This flat skeleton holds the motors and electronics of a small quadcopter inside a polypropylene ball, which shrinks differently from it. Two rims clamp it at the equator, z = 0, in pockets 1.5 mm deep each: 6.1 mm wide at radius 72.4 on the diagonals (2 mm screws), 5.1 mm wide at (±15.4, 71.4) (1.6 mm screws) and at (±8.6, −72.5) (2 mm radial slots to locate in), and 2.7 mm wide, running from (±50.5, 0) to (±71.8, ±23.5). Warm motors hang below at (±30.9, ±30.9), each on four M2 screws 4.5 mm from its axis along x and y, with a 3.3 mm clip turning in the middle and 1.7 N of lift; M2 screws at 18.0 mm out on both axes pass up through board grommets that stand at z = 3, and a 14 mm camera needs M2 side screws at y = −60.5, z = 9.5. We need 5,000 a year.

The pockets fix the thickness at 3 mm. Glass-filled PA6 resists creep under the warm motors' screws, and moulding makes arms, spokes, board posts and camera cheeks in one piece.

The arms are 6.4 mm wide, swell to 13.6 mm pads round the motor screws and narrow to 4.6 mm beyond them; a 4 mm hole clears each turning clip. The hub is an open square with a 3.2 mm cross. Taken to the centre, one motor's lift gives 1.7 × 43.8 / 4.8 = 16 MPa there, which is low for this plastic.

The six screw eyes are slots that point at the centre, 0.6 mm longer than wide, so frame and ball can shrink by different amounts and stay centred. Two 1.8 mm pins locate the nose.

Posts 1.5 mm high bring the grommets to z = 3. In each camera cheek, one channel comes up the outer face and one down the inner face. Where they pass they leave the screw's hole, so the mould needs no slides.

The model, in CadQuery:

```python
"""Frame."""

import math
import cadquery as cq

DIAGONALS = (225, 315, 45, 135)
DRAFT = 1
SHUT_OFF = 3.2  # edges along which the halves of a mould shut on each other lean so far
ARM_LUG_R = 72.4
LUG_R = 73
NOSE_X, TAIL_X = 8.6, 15.4
RIM_SCREW_D = 1.6
CLEAR = 0.2
SHRINK_PLAY = 0.6
FRAME_T, FRAME_EDGE = 3, 0.5
MOTOR_R = 87.5 / 2
HUB, HUB_WINDOW, HUB_CROSS = 36.4, 30, 3.2
STACK = 25.5  # standard whoop board mount: 25.5 square, M2
STACK_R = STACK / math.sqrt(2)
STACK_BOSS_D = 6.4
POST_D, POST_H = 4.6, 1.5  # the grommets stand on these posts, and the stack screws pass freely through them
ARM_W, TIP_W, EYE_D = 6.4, 4.6, 5.4
GROOVE_W, GROOVE_H = 2, 1.2
PAD = ((-8.4, ARM_W / 2), (-4, 6.8), (4.4, 6.8), (8.4, TIP_W / 2))  # along the arm from the motor, and across
PAD_R, RELIEF_D = 3, 4
MOUNT_PCD = 9  # standard micro motor mount: four M2 on 9
SPINE_W, FORK_W, SPOKE_W = 3.2, 2.8, 2
SIDE_FORK, SIDE_TIP = 50.5, (71.8, 23.5)
NOSE_FORK, NOSE_KNEE = 48, 53.5
TAIL_FORK, TAIL_KNEE = 61, (7, 62)
FORK_EYE_D, PIN_D, PIN_H = 4.4, 1.8, 1.4
CHEEK_Y, CHEEK_FOOT, CHEEK_HEAD, CHEEK_TOP = -60.5, 7.4, 6.2, 13.5  # the cheeks take a standard 14 mm nano camera
CHEEK_R, CAMERA_Z = 1.5, 9.5
CHEEK_WEB, HEAD_SEAT, HEAD_SEAT_W = 8.4, 9.3, 3.8  # from the middle to where a cheek's two channels meet, and to the seat of the camera screw's head
M2_CLEAR = 2.2


def polar(radius, angle):
    return radius * math.cos(math.radians(angle)), radius * math.sin(math.radians(angle))


def tan(angle):
    return math.tan(math.radians(angle))


def on_circle(radius, x):
    return math.sqrt(radius**2 - x**2)


def both_sides(points):
    return [(side * x, y) for x, y in points for side in (1, -1)]


ARM_LUGS = [polar(ARM_LUG_R, a) for a in DIAGONALS]
NOSE_LUGS = both_sides([(NOSE_X, -on_circle(LUG_R, NOSE_X))])
TAIL_LUGS = both_sides([(TAIL_X, on_circle(LUG_R, TAIL_X))])
STACK_HOLES = [polar(STACK_R, a) for a in (0, 90, 180, 270)]
MOTORS = [polar(MOTOR_R, a) for a in DIAGONALS]


def rounded_outline(corners):
    """A closed outline through corners (x, y, radius)."""
    points = [c[:2] for c in corners]
    outline = cq.Sketch().polygon(points + points[:1])
    for x, y, radius in corners:
        if radius:
            outline = outline.vertices(cq.selectors.NearestToPointSelector((x, y, 0))).fillet(radius).reset()
    return outline


def strut(a, b, width, height=FRAME_T):
    """A round-ended bar that stands on the frame's underside."""
    dx, dy = b[0] - a[0], b[1] - a[1]
    return (
        cq.Workplane("XY", origin=((a[0] + b[0]) / 2, (a[1] + b[1]) / 2, -FRAME_T / 2))
        .slot2D(math.hypot(dx, dy) + width, width, math.degrees(math.atan2(dy, dx)))
        .extrude(height)
    )


def radial_slots(places, width):
    """Slots that point at the pole: they centre the frame in the cage, whichever shrinks more."""
    return [
        cq.Workplane("XY", origin=(x, y, 0))
        .slot2D(SHRINK_PLAY + width, width, math.degrees(math.atan2(y, x)))
        .extrude(FRAME_T, both=True)
        for x, y in places
    ]


def cheek_channel(floor, width, way, lean=SHUT_OFF):
    """A round-ended channel in the right cheek that ends at the camera's screw: way 1 comes up its outer face, -1 down its inner one."""
    run, half = CHEEK_TOP, width / 2
    mouth = half + run * tan(SHUT_OFF if way > 0 else DRAFT)
    outline = rounded_outline([(mouth, -way * run, 0), (half, way * half, half - 0.02), (-half, way * half, half - 0.02), (-mouth, -way * run, 0)])
    plane = cq.Plane(origin=(floor, CHEEK_Y, CAMERA_Z), xDir=(0, 1, 0), normal=(1, 0, -tan(lean)))
    return cq.Workplane(plane).placeSketch(outline).extrude(way * FORK_W)


def cheek_channels(way):
    """Where the outer and the inner channel pass each other they leave the screw's hole."""
    right = [cheek_channel(CHEEK_WEB, M2_CLEAR, 1), cheek_channel(HEAD_SEAT, HEAD_SEAT_W, 1, DRAFT)] if way > 0 else [cheek_channel(CHEEK_WEB + 0.02, M2_CLEAR + 0.1, -1)]
    return right + [channel.mirror("YZ") for channel in right]


cheek_foot = cq.Sketch().rect(FORK_W - 0.06, CHEEK_FOOT).vertices().fillet(FRAME_EDGE)
cheek_head = cq.Sketch().rect(FORK_W - 0.4, CHEEK_HEAD).vertices().fillet(FRAME_EDGE)
cheek_side = rounded_outline([(CHEEK_FOOT, 0, 0), (CHEEK_HEAD / 2 - 0.2, CHEEK_TOP - 0.05, 2 * CHEEK_R), (0.2 - CHEEK_HEAD / 2, CHEEK_TOP - 0.05, 2 * CHEEK_R), (-CHEEK_FOOT, 0, 0)])
cheek = (
    cq.Workplane("XY")
    .placeSketch(
        cheek_foot.moved(cq.Location((0, 0, FRAME_T / 2 - FRAME_EDGE - 0.2))),
        cheek_head.moved(cq.Location((0, 0, CHEEK_TOP))),
    )
    .loft()
    .intersect(cq.Workplane("YZ").placeSketch(cheek_side).extrude(FORK_W, both=True))
)

pad = [(MOTOR_R + s, t, PAD_R) for s, t in PAD]
side = [(HUB_WINDOW / 2, ARM_W / 2, 0), *pad, (ARM_LUG_R - 1, TIP_W / 2, 0)]
underside = (0, 0, -FRAME_T / 2)
arm = (
    cq.Workplane("XY", origin=underside)
    .placeSketch(rounded_outline([(s, -t, r) for s, t, r in side] + side[::-1]))
    .extrude(FRAME_T)
)

frame = cq.Workplane("XY", origin=underside).polygon(4, HUB * math.sqrt(2)).extrude(FRAME_T)
for a in DIAGONALS:
    frame = frame.union(arm.rotate((0, 0, 0), (0, 0, 1), a))
frame = frame.union(cq.Workplane("XY", origin=underside).pushPoints(ARM_LUGS).circle(EYE_D / 2).extrude(FRAME_T))
frame = frame.union(strut((0, -NOSE_FORK), (0, TAIL_FORK), SPINE_W))
frame = frame.union(strut((-SIDE_FORK, 0), (SIDE_FORK, 0), SPOKE_W))
for s in (1, -1):
    for y in (SIDE_TIP[1], -SIDE_TIP[1]):
        frame = frame.union(strut((s * SIDE_FORK, 0), (s * SIDE_TIP[0], y), SPOKE_W))
    frame = frame.union(strut((0, -NOSE_FORK), (s * NOSE_X, -NOSE_KNEE), FORK_W))
    frame = frame.union(strut((s * NOSE_X, -NOSE_KNEE), (s * NOSE_X, NOSE_LUGS[0][1]), FORK_W))
    frame = frame.union(strut((0, TAIL_FORK), (s * TAIL_KNEE[0], TAIL_KNEE[1]), FORK_W))
    frame = frame.union(strut((s * TAIL_KNEE[0], TAIL_KNEE[1]), (s * TAIL_X, TAIL_LUGS[0][1]), FORK_W))
frame = frame.union(
    cq.Workplane("XY", origin=underside).pushPoints(NOSE_LUGS + TAIL_LUGS).circle(FORK_EYE_D / 2).extrude(FRAME_T)
)
# the roots of the arms and struts on the hub
frame = (
    frame.edges("|Z")
    .filter(lambda e: abs(abs(e.Center().x) + abs(e.Center().y) - HUB / math.sqrt(2)) < 0.01)
    .fillet(PAD_R)
)
frame = frame.faces("|Z").edges().fillet(FRAME_EDGE)

# four windows between the hub's cross and its rim, clear of the stack bosses
window = (
    cq.Workplane("XY", origin=((HUB_WINDOW + HUB_CROSS) / 4 * math.sqrt(2), 0, 0))
    .polygon(4, (HUB_WINDOW - HUB_CROSS) / 2 * math.sqrt(2))
    .extrude(FRAME_T, both=True)
    .cut(cq.Workplane("XY", origin=(STACK_R, 0, 0)).circle(STACK_BOSS_D / 2 + 0.2).extrude(2 * FRAME_T, both=True))
    .edges("|Z")
    .fillet(1)
)
for a in (0, 90, 180, 270):
    frame = frame.cut(window.rotate((0, 0, 0), (0, 0, 1), a))

mount_holes = [(x + dx, y + dy) for x, y in MOTORS for dx, dy in [polar(MOUNT_PCD / 2, a) for a in (0, 90, 180, 270)]]
frame = frame.cut(cq.Workplane("XY").pushPoints(MOTORS).circle(RELIEF_D / 2).extrude(FRAME_T, both=True))
frame = frame.cut(cq.Workplane("XY").pushPoints(mount_holes).circle(M2_CLEAR / 2).extrude(FRAME_T, both=True))
for slot in radial_slots(ARM_LUGS, M2_CLEAR) + radial_slots(TAIL_LUGS, RIM_SCREW_D + CLEAR):
    frame = frame.cut(slot)

frame = frame.union(
    cq.Workplane("XY", origin=(0, 0, FRAME_T / 2)).pushPoints(STACK_HOLES).circle(POST_D / 2).extrude(POST_H)
)
frame = frame.cut(
    cq.Workplane("XY").pushPoints(STACK_HOLES).circle(M2_CLEAR / 2).extrude(FRAME_T / 2 + POST_H, both=True)
)
for a in DIAGONALS:  # the outer arms are channels
    frame = frame.cut(strut(polar(MOTOR_R + PAD[-1][0] + GROOVE_W, a), polar(ARM_LUG_R - EYE_D, a), GROOVE_W, GROOVE_H))
frame = frame.union(
    cq.Workplane("XY").pushPoints(NOSE_LUGS).circle(PIN_D / 2).extrude(FRAME_T / 2 + PIN_H, both=True)
)
frame = frame.edges().filter(lambda e: abs(e.Center().z) > FRAME_T / 2 + PIN_H - 0.01).chamfer(0.3)

for x, y in both_sides([(NOSE_X, CHEEK_Y)]):
    frame = frame.union(cheek.translate((x, y, 0)))
for channel in cheek_channels(1) + cheek_channels(-1):
    frame = frame.cut(channel)

result = frame
```
